A hollow rectangular column carries an 11.6 kg camera head on a robot. Two of these parts form its four walls, so we need 120 a year.

Datum: the column's axis at its foot, x across, y along the robot, in mm.
- Two angles inside the foot have outer faces at x = ±90.8. Each has M5 threads 26 up, at y = ±24 and ±46.
- Two surrounding panels leave an opening 195 wide in x, from y = −71.5 to 69, and must lift off past column and screw heads.
- The cap's underside is 343 up. Its rim hangs 25 lower, with inner faces at x = ±98 and y = ±72.
- A camera cable and two 4 mm water hoses rise inside.
- The camera's centre is about 520 above the foot, and it shakes as the robot drives.
- Hot spray outside.

Four walls from two identical pieces: each half is one wide and one narrow wall with a single fold between them, and the second half is the first turned by 180°. A one-piece box would need a last fold that closes round the press tool.

The half is laser-cut from 3 mm DC01, which welds easily, and is painted. Its walls are 185 and 133 mm wide and 343 mm high; each stops 3 mm short of its welded corner, so that the box measures 188 × 136 mm. The two corner seams are welded first, from outside. The cap's rim leaves a slot only 4 mm wide and 25 mm deep round the walls, so the cap is welded from inside, through the open foot, with a long-necked torch. The closed box resists the camera's sway in both directions and leaves 182 × 130 mm inside for cable and hoses.

At 188 mm the inner faces lie 0.2 mm off the foot angles, so the column drops over them. Four 5.5 mm holes in the narrow wall match their threads. Low screw heads still pass the panels' opening.

The part in build123d (millimetres):

```python
"""Column half."""

import math
from build123d import *

RUN = 0.05
CLEAR = {3: 3.4, 4: 4.5, 5: 5.5, 6: 6.6, 8: 9, 10: 11, 12: 13.5, 16: 18, 20: 21}
SEAM = 0.3
EDGE_BREAK = 0.3  # chamfer on the walls' cut edges, dressed at the bench; the holes stay as cut
SPINE_Z = 544
COLUMN_W = 188
COLUMN_L = 136
COLUMN_TOP = 890
COLUMN_T = 3
COLUMN_SCREW_Z = 26
COLUMN_SCREW_YS = (-46, -24, 24, 46)
DOWN = (Align.CENTER, Align.CENTER, Align.MAX)
CUT = Mode.SUBTRACT


def sink(d, depth, *places):
    """Holes that go down from each place."""
    with Locations(*places):
        Cylinder(d / 2, depth, align=DOWN, mode=CUT)


def normal_of(points):
    return sum((a.cross(b) for a, b in zip(points, points[1:] + points[:1])), Vector()).normalized()


def folded(facets, t, outside, beside=(), seam=SEAM, edge=0):
    """Sheet of thickness t, bent at an inner radius of t. facets are the polygons of its outer side; a fourth number rounds a corner.
    Each is bent off the first earlier one that shares an edge with it; other shared edges, and those shared with beside, are welded seams.
    edge is the chamfer on the cut edges; with 0 they are as the laser leaves them."""
    rings = [[Vector(p[:3]) for p in f] for f in (*facets, *beside)]
    edges = lambda k: list(zip(rings[k], rings[k][1:] + rings[k][:1]))
    same = lambda e, f: (e[0] - f[0]).length + (e[1] - f[1]).length < 1e-6
    if normal_of(rings[0]).dot(Vector(outside)) < 0:
        rings[0].reverse()
    parent = {}
    for k in range(1, len(rings)):
        parent[k], flip = next((j, same(e, f)) for j in range(k) for e in edges(j) for f in edges(k) if same(e, f) or same(e, f[::-1]))
        if flip:
            rings[k].reverse()
    normals, solids, hinges = [normal_of(r) for r in rings], [], {}
    for k, facet in enumerate(facets):
        n, lines = normals[k], []
        for a, b in edges(k):
            along = (b - a).normalized()
            inward, back, hinge = n.cross(along), 0, None
            for j in (j for j in range(len(rings)) if j != k and any(same((b, a), e) for e in edges(j))):
                convex, half = normals[j].dot(inward) < 0, math.tan(math.radians(n.get_angle(normals[j])) / 2)
                if j < len(facets) and (parent.get(j) == k or parent.get(k) == j):
                    back, hinge = (2 * t if convex else t) * half, (j, convex)
                else:
                    back = seam + convex * t * half
            lines.append((a + inward * back, along, inward, hinge))
        points = [p + u * ((q - p).dot(w) / u.dot(w)) for (p, u, _, _), (q, _, w, _) in zip(lines[-1:] + lines, lines)]
        for i, line in enumerate(lines):
            if line[3]:
                hinges[k, line[3][0]] = (points[i], points[(i + 1) % len(points)], line[3][1])
        face = Face(Wire.make_polygon(points))
        for corner in (p for p in facet if len(p) > 3):
            face = face.fillet_2d(corner[3], [face.vertices().sort_by_distance(corner[:3])[0]])
        plate = Solid.extrude(face, n * -t)
        on_bend = lambda e: any(hinge and abs((e @ 0.5 - p).dot(inward)) < 1e-4 for p, _, inward, hinge in lines)
        rim = [e for e in plate.edges() if abs((e % 0.5).dot(n)) < 0.5 and not on_bend(e)]
        solids.append(plate.chamfer(edge, None, rim) if edge and rim else plate)
    for k in range(1, len(facets)):
        (a, b, convex), (d, c, _) = hinges[parent[k], k], hinges[k, parent[k]]
        along, way = (b - a).normalized(), 1 if convex else -1
        relief = lambda *ends: t / 2 * any(sum((p - q).length < 1e-6 for hinge in hinges.values() for q in hinge[:2]) > 1 for p in ends)  # where two bends meet
        start, end = max(0, (c - a).dot(along)) + relief(a, c), min((b - a).length, (d - a).dot(along)) - relief(b, d)
        rays = [v.normalized() * way for v in (normals[parent[k]], normals[parent[k]] + normals[k], normals[k])]
        centre = a + along * start - rays[0] * (2 * t if convex else t)
        arcs = [Edge.make_three_point_arc(*(centre + v * r for v in rays)) for r in (t, 2 * t)]
        ends = [Edge.make_line(centre + v * t, centre + v * 2 * t) for v in rays[::2]]
        solids.append(Solid.extrude(Face(Wire(arcs + ends)), along * (end - start)))
    return solids[0].fuse(*solids[1:], tol=1e-4).clean()


def outward(side, x, y, z):
    """z points out of that side of the robot, x forward."""
    return Plane((side * x, y, z), x_dir=(0, 1, 0), z_dir=(side, 0, 0)).location


edge = EDGE_BREAK

x, y, height = COLUMN_W / 2, COLUMN_L / 2, COLUMN_TOP - COLUMN_T - SPINE_Z
plan = [(x, -y), (x, y), (-x, y), (-x, -y), (x, -y)]
walls = [[(*a, 0), (*b, 0), (*b, height), (*a, height)] for a, b in zip(plan, plan[1:])]
with BuildPart() as half:
    add(folded(walls[:2], COLUMN_T, (1, 0, 0), beside=walls[2:], seam=RUN, edge=edge))
    sink(CLEAR[5], COLUMN_T, *[outward(1, x, at, COLUMN_SCREW_Z) for at in COLUMN_SCREW_YS])

result = half.part
```
